One runner of a loaded pallet rests on this plate, along the left side of a pallet robot.

Datum: x from the robot's front, v from its centre line outward. The top is 170 above the floor and the frame beneath is at 166.
- Load: 3.3 kN through three pallet blocks, each 145 long, on a runner at v = 300 to 400. They start at x = 205, 732 and 1,260.
- Support: a wall at v = 310 to 318, whose inner face borders the fork's slot, and a beam flange at v = 530 to 568, from x = 165 to 1,185.
- M5 threads below: v = 328 at x = 550, 800 and 1,050; v = 553 at x = 225, 705 and 1,125.
- The control tower fills x = 0 to 150 up to v = 445.
- The body ends at x = 1,350 and v = 570, with 100 mm corner radii.
- M10 lifting eyes are screwed in from above at x = 115 and 1,235, v = 472.
- Forks lower the pallets onto the plate and lift them off. The runner must lie flat, so nothing may stand proud. 200 a year.

The runner lies close to the inner wall, so the plate bends little. Over the 212 mm span, 3,270 N on 3 × 145 mm of blocks is 7.5 N/mm, acting about 41 mm from the wall. In 4 mm plate that gives about 93 MPa, well under the 235 MPa of S235, without ribs. The last block lies beyond the beam and overhangs the plate's end by 55 mm, so that end is to be proof-loaded. The 4 mm also fills the height between frame and deck surface.

Six countersunk M5 screws sit flush, so a pallet cannot catch them. The plate runs to the slot's edge at v = 310 and covers the wall's top. Round the tower it is notched with 0.5 mm of gap.

Two 42 mm openings let the lifting eyes reach the frame, so the plate itself never carries the robot. It is laser-cut flat, and the edges are broken before powder coating, since hands and pallets both meet them.

The part in CadQuery (millimetres):

```python
"""Left deck. y = -v, and z = 0 is its top, 170 above the floor."""

import cadquery as cq

LENGTH, HALF, CORNER_R = 1350, 570, 100
DECK_T = 4
SLOT_OUT = 310
TOWER_D = 150
TOWER_HALF = 445
SEAM = 0.5
INNER_SCREW_Y, OUTER_SCREW_Y = SLOT_OUT + 18, HALF - 17
INNER_SCREW_X = (550, 800, 1050)
OUTER_SCREW_X = (225, 705, 1125)  # the right deck's are the same as the left one's
EYE_X = 115
EYE_Y = 472
EYE_OPENING = 42
CLEARANCE = {3: 3.4, 4: 4.5, 5: 5.5, 6: 6.6, 8: 9}


def deck_screws(side):
    return [(x, side * INNER_SCREW_Y) for x in INNER_SCREW_X] + [(x, side * OUTER_SCREW_Y) for x in OUTER_SCREW_X]


side = -1

notch = TOWER_HALF + SEAM
corners = [(TOWER_D + SEAM, SLOT_OUT), (LENGTH, SLOT_OUT), (LENGTH, HALF), (0, HALF), (0, notch), (TOWER_D + SEAM, notch)]
deck = (
    cq.Workplane("XY")
    .polyline([(x, side * y) for x, y in corners])
    .close()
    .extrude(-DECK_T)
    .edges("|Z and >X and >Y")
    .fillet(1)
    .edges("|Z and <Y")
    .fillet(CORNER_R)
)
deck = (
    deck.faces(">Z")
    .workplane(origin=(0, 0, 0))
    .pushPoints([(EYE_X, side * EYE_Y), (LENGTH - EYE_X, side * EYE_Y)])
    .hole(EYE_OPENING)
)

# Clearance holes for ISO 10642 screws
deck = (
    deck.faces(">Z")
    .workplane(origin=(0, 0, 0))
    .pushPoints(deck_screws(side))
    .cskHole(CLEARANCE[5], 2 * 1.12 * 5, 90)
)

result = deck
```
